- Closes the electronics end of a robot joint against dust and splashes (IP54). People touch it and it comes off for service.
- Datum: the joint's output face z = 0, joint axis z, side port toward +x.
- Housing rim: 116 mm outside, 110 mm inside. Its plane crosses the axis at z = 102.85 and rises 21° toward +x.
- A foam gasket, 2 mm thick when free, lies on the rim and should be pressed to about 1.35 mm.
- Four M3 standoffs on a 100 mm circle: tops at z = 129.1 at 40 and 320°, at z = 119.1 at 140 and 220°. Screws M3 x 6, 0.4 N m.
- Wires arch up to z = 122 inside.
- No load but knocks.
- Three per robot, 9,000 a year.

The shape is a thin closed shell wanted 9,000 times a year, so I mould it in PP with an even 2 mm wall. PP is tough against knocks and light.

It rests on the four standoffs, not on the gasket. Their height fixes the gasket at 1.35 mm however hard the screws are turned. Each screw sits in a 6.6 mm well with a 2 mm floor, so no head stands out where people touch.

The skirt tapers 2.5° and the wells 2°, all along the joint axis, so the part leaves the mould in one straight pull although its rim is slanted. A 3.2 mm bead stiffens that rim and widens it over the gasket.

The top slopes 9° toward the low side, is slightly domed, and has a 12 mm round at its edge. On the axis its inside is at z = 133.85, nearly 12 mm above the wires.

The part in CadQuery (millimetres):

```python
"""Large cap."""

from math import cos, radians, sin, tan
import cadquery as cq

CLEARANCE = {3: 3.4, 4: 4.5, 5: 5.5, 6: 6.6, 8: 8.5}
GASKET_T, GASKET_SQUEEZE = 2, 0.65  # closed-cell foam
CAP_WALL, CAP_TAPER, BEAD_H, BEAD_OUT, WELL_D = 2, 2.5, 3.2, 1.4, 6.6
MAGNET_OVERHANG = 2
CLUTCH_TO_PLATE = 9.5
BOSS_H = 7
BOARD_T = 1.6
GUARD_T = 1
BOARD_STANDOFF = 10

r, axis, rim, rim_slant = 58, 65.35, 37.5, 21
cap_top, cap_slant, crown, cap_edge = 70.5, 9, 4, 12
cap_screw_r, cap_posts = 50, {40: 25, 140: 15, 220: 15, 320: 25}
gear_z, gear_len, web = 8, 34, 8.5
stack, coil_h, shoulder_h = 16, 5.5, 0

seat_z = gear_z + gear_len
floor_z = seat_z + web
stator_z = floor_z + 1 + coil_h
rotor_top = stator_z + stack + MAGNET_OVERHANG
clutch_z = rotor_top + shoulder_h
plate_z = clutch_z + CLUTCH_TO_PLATE
board_z = plate_z + BOSS_H
parts_z = board_z + BOARD_T
guard_z = parts_z + BOARD_STANDOFF
cap_plane = cq.Plane(
    cq.Location((0, 0, axis + rim), (0, 1, 0), -rim_slant)
    * cq.Location((0, 0, GASKET_T - GASKET_SQUEEZE))
)


def polar(r, angle, z=0):
    return (r * cos(radians(angle)), r * sin(radians(angle)), z)


def drafted(r, height, angle):
    """The radius of a cone that widens from r over height."""
    return r + height * tan(radians(angle))


def cone(bottom_r, top_r, height):
    return cq.Workplane(obj=cq.Solid.makeCone(bottom_r, top_r, height))


def cap_dome(inset=0):
    """The cap's tapered skirt and crowned top, or the room inset under them."""
    above = (
        cq.Workplane("XZ")
        .bezier([(0, 0), (r, 0), (2 * r, -4 * crown)])
        .lineTo(2 * r, r)
        .lineTo(0, r)
        .close()
        .revolve(360, (0, 0, 0), (0, 1, 0))
        .rotate((0, 0, 0), (0, 1, 0), -cap_slant)
        .translate((0, 0, axis + cap_top - inset))
    )
    return (
        cone(r + 1 - inset, drafted(r + 1 - inset, -80, CAP_TAPER), 80)
        .translate((0, 0, axis))
        .cut(above)
        .faces(">Z")
        .edges()
        .sort(lambda e: e.Length())[-1]
        .fillet(cap_edge - inset)
    )


def cap_seats():
    """Where the cap rests on its standoffs."""
    return [polar(cap_screw_r, a, guard_z + GUARD_T + length) for a, length in cap_posts.items()]


def cap_skin():
    above_bead = cq.Workplane(cap_plane).workplane(offset=BEAD_H).rect(300, 300).extrude(100)
    below_rim = cq.Workplane(cap_plane).rect(300, 300).extrude(-100)
    skin = (
        cone(drafted(r + BEAD_OUT, 30, 1), drafted(r + BEAD_OUT, -30, 1), 60)
        .translate((0, 0, axis + rim - 30))
        .cut(above_bead)
        .faces(">Z")
        .edges()
        .fillet(0.9)
        .union(cap_dome())
        .cut(below_rim)
    )
    hole = cq.Workplane("XY").circle(CLEARANCE[3] / 2).extrude(CAP_WALL)
    well = cone(WELL_D / 2, drafted(WELL_D / 2, 15, 2), 15).translate((0, 0, CAP_WALL))
    for seat in cap_seats():
        skin = skin.cut(hole.translate(seat)).cut(well.translate(seat))
    return skin


def cap_room():
    room = cap_dome(CAP_WALL)
    post = cone(WELL_D / 2 + CAP_WALL, drafted(WELL_D / 2 + CAP_WALL, 15, 2), 15)
    for seat in cap_seats():
        room = room.cut(post.translate(seat))
    return room


result = cap_skin().cut(cap_room())
```
